Please design the seat between a drone's landing leg and the carbon tube that it hangs on. The tube is 22 mm outside, and the leg is a flat plate 5 mm thick that lies beside it, leaning 12° outward.

Measured from the tube's axis, the plate has four 3.4 mm holes, ±18 mm across the tube and ±6.5 mm along it. A cap with the same holes and 4.5 mm ears grips the tube from the far side. The screws are M3 x 30, with lock nuts behind the plate, tightened to 0.7 N m. The tube has a 3.1 mm hole that faces the plate squarely and fixes the lean.

At a 3 g touchdown the foot pushes up with 202 N, 62 mm outboard of the tube's axis. Outdoor use; 80 pieces a year.

The foot's push twists the joint with 202 N x 62 mm = 12.5 N m. Each M3 screw pulls with about 1.17 kN at 0.7 N m over its lock nut's own drag, so four give 4.7 kN. With friction of 0.2 on both sides of the tube, that holds 2 x 4,700 x 0.2 x 0.011 = 21 N m. The clamp therefore carries the load, and the dowel only sets the angle.

This holds only if the nuts' drag is added to the 0.7 N m. A new M3 lock nut may drag with up to 0.43 N m; at 0.7 N m in all, that would leave 0.27 N m, 450 N a screw and a grip of only 8 N m. So read the drag on the torque wrench while each nut runs on, and tighten to 0.7 N m above it.

The section is a plain block, 44 mm wide, with a half-bore and a flat back 14 mm from the axis. That leaves 3 mm behind the tube. Its inner faces stop 0.75 mm short of the axis, so that the screws can squeeze.

Its length is 22 mm, for two rows of screws. All four holes are clear, since the screws run on through the plate to their nuts. A central 3.1 mm hole takes the dowel.

I mill it from 6061 flat bar with the bore upright, so one contour makes the whole profile. Then it is black anodised, since bare aluminium corrodes against carbon in the wet.

The part in CadQuery (millimetres):

```python
"""Leg saddle."""

import cadquery as cq

M3_CLEAR = 3.4
TUBE_D = 22
PIN_HOLE = 3.1
CLAMP_HALF, CLAMP_BOLT = 22, 18  # half width over the ears, and to the screws
CLAMP_GAP = 0.75  # each half stops this short of the tube's axis, so that the screws squeeze
CLAMP_BACK = 14
WIDE = 22
WIDE_BOLT = 6.5

tube = cq.Workplane("XZ").circle(TUBE_D / 2).extrude(WIDE, both=True)

saddle = (
    cq.Workplane("XY")
    .box(2 * CLAMP_HALF, WIDE, CLAMP_BACK - CLAMP_GAP)
    .edges("|Y")
    .fillet(1)
    .translate((0, 0, -(CLAMP_BACK + CLAMP_GAP) / 2))
    .cut(tube)
    .rarray(2 * CLAMP_BOLT, 2 * WIDE_BOLT, 2, 2)
    .hole(M3_CLEAR)
    .pushPoints([(0, 0)])
    .hole(PIN_HOLE)
)

result = saddle
```
